Each arm of a crop spraying drone folds down from a root fixed between two plates. Datum: the face against which the spread arm's back bears, at mid-width, on the lower plate's top; x outward, z up, mm.
- Plates 44 apart, ending at x = -6. M4 screws from both, up to 8.5 deep, at x = -53 and -13, y = ±20. Two 3 x 6 pins from below at (-33, ±20.5).
- Arm socket 38 wide, on a 5.95 cross pin at x = 7, z = -0.5. It swings down 85° and must also stop there.
- Rotor lift: 160 N up, 452 from the pin.
- M8 hand screw across at x = 50, z = -3.5; its 14 mm head seats at y = 31.5. It clamps the socket sideways.
- Leads pass through a rubber plug, 29.4 across when free, centred at z = 25.5.
- Mud and spray; 800 a year.

Lift puts 160 x 0.452 = 72 N m on the joint. With the pin low and the arm bearing high on the face, about 42 mm apart, that becomes 1.7 kN at each. The face and the pin bore must therefore be true to each other, so I mill the root from one block of 6061-T6.

Two cheeks, 6.2 mm thick and 38.6 mm apart, take the socket with 0.6 mm of play. Pin pressure in them is about 23 MPa. A web 7 mm thick forms the bearing face, and a lip carries it down to 12 mm below the datum, where the folded arm comes to rest.

For the hand screw, 6.2 mm of thread in aluminium is little, so a 14 mm boss adds 6 mm and gives the head its seat.

The rest is lightened: a pocket 48 x 31 mm right through, windows in the 10 mm side walls between the screws, and an 18 mm eye in each cheek. A 28 mm bore squeezes the plug.

The model, in build123d:

```python
"""Arm root."""

from build123d import *

PLATE_Z, PLATE_T, BAY_H = 511, 1.5, 44
DECK_Z = PLATE_Z + PLATE_T
FOLD_R, FOLD_Z, FOLD_DROP, FOLD_BACK = 203, DECK_Z - 0.5, 27, 7  # the pin: from the centre, high, under the tube's axis, off the stop face
CABLE_BORE = 28
ROOT_L, ROOT_W, ROOT_GAP, ROOT_LIP, LIP_DROP = 59, 51, 38.6, 4, 12
ROOT_SCREW_R, ROOT_SCREW_PITCH, ROOT_THREAD = 163, 40, 10
ROOT_POCKET, ROOT_WINDOW, ROOT_CORNER = (48, 31), (28, 36), 6.5
DOWEL_D = 3
DOWEL_L = 6
DOWEL_Y = 20.5
CHEEK_L, CHEEK_TIP, CHEEK_EYE = 59, 3.5, (21, 11, 18)
LOCK_AT, LOCK_BOSS_D, LOCK_BOSS_H = (43, -3), 14, 6  # from the fold pin
LOCK_THREAD = 8
PIN_BORE = 6
PITCH = {3: 0.5, 4: 0.7, 5: 0.8, 6: 1, 8: 1.25, 10: 1, 12: 1.5, 16: 1.5}
DOWN = (Align.CENTER, Align.CENTER, Align.MAX)


def facing(origin, normal, x_dir=None):
    return Plane(origin=origin, z_dir=normal, x_dir=x_dir)


def sink(d, depth):
    """A hole into the face at each current location."""
    Cylinder(d / 2, depth, align=DOWN, mode=Mode.SUBTRACT)


def drill_depth(d, depth):
    return depth + 3 * PITCH[d]


def tap(d, depth):
    """A blind thread, and the core hole beyond it."""
    sink(d, depth)
    sink(d - PITCH[d], drill_depth(d, depth))


def lead_in(d, size=0.5):
    Cone(d / 2 - size, d / 2 + size, 2 * size, align=DOWN, mode=Mode.SUBTRACT)


ROOT_HOLES = [(ROOT_SCREW_R + du * ROOT_SCREW_PITCH / 2, dv * ROOT_SCREW_PITCH / 2) for du in (-1, 1) for dv in (-1, 1)]
ROOT_FACE = FOLD_R - FOLD_BACK
ROOT_PIN = (FOLD_BACK, FOLD_Z - DECK_Z)  # the root's origin lies on its stop face, on the lower plate
ROOT_LOCK = (ROOT_PIN[0] + LOCK_AT[0], ROOT_PIN[1] + LOCK_AT[1])
ROOT_MIDDLE = ROOT_SCREW_R - ROOT_FACE
ROOT_BORE_Z = ROOT_PIN[1] + FOLD_DROP - 1
LOCK_SEAT = ROOT_W / 2 + LOCK_BOSS_H

with BuildPart() as root:
    with BuildSketch(Plane.XZ) as side:
        Polygon((-ROOT_L, 0), (-ROOT_LIP, 0), (-ROOT_LIP, -LIP_DROP), (CHEEK_L, -LIP_DROP), (CHEEK_L, CHEEK_TIP), (0, BAY_H), (-ROOT_L, BAY_H), align=None)
        fillet(side.vertices().group_by(Axis.X)[-1], 7)
        with Locations((ROOT_MIDDLE, BAY_H / 2)):
            RectangleRounded(*ROOT_WINDOW, ROOT_CORNER, mode=Mode.SUBTRACT)
        with Locations(CHEEK_EYE[:2]):
            Circle(CHEEK_EYE[2] / 2, mode=Mode.SUBTRACT)
    extrude(amount=ROOT_W / 2, both=True)
    Box(2 * CHEEK_L, ROOT_GAP, 4 * BAY_H, align=(Align.MIN, Align.CENTER, Align.CENTER), mode=Mode.SUBTRACT)
    with BuildSketch():
        with Locations((-ROOT_L / 2 - 1.5, 0)):
            RectangleRounded(*ROOT_POCKET, ROOT_CORNER)
    extrude(amount=BAY_H, mode=Mode.SUBTRACT)
    with Locations(facing((0, 0, ROOT_BORE_Z), (1, 0, 0))):
        sink(CABLE_BORE, ROOT_L)
    with Locations(facing((ROOT_LOCK[0], LOCK_SEAT, ROOT_LOCK[1]), (0, 1, 0))):
        Cylinder(LOCK_BOSS_D / 2, LOCK_BOSS_H, align=DOWN)
        sink(LOCK_THREAD, LOCK_SEAT)
    with Locations(facing((ROOT_PIN[0], ROOT_W / 2, ROOT_PIN[1]), (0, 1, 0))):
        sink(PIN_BORE, ROOT_W)
    with Locations(facing((ROOT_PIN[0], -ROOT_W / 2, ROOT_PIN[1]), (0, -1, 0))):
        lead_in(PIN_BORE)
    with Locations(*[facing((ROOT_MIDDLE, side * DOWEL_Y, 0), (0, 0, -1)) for side in (1, -1)]):
        sink(DOWEL_D, DOWEL_L)
    with Locations(*[facing((u - ROOT_FACE, v, z), (0, 0, way)) for u, v in ROOT_HOLES for z, way in ((0, -1), (BAY_H, 1))]):
        tap(4, ROOT_THREAD)

result = root.part
```
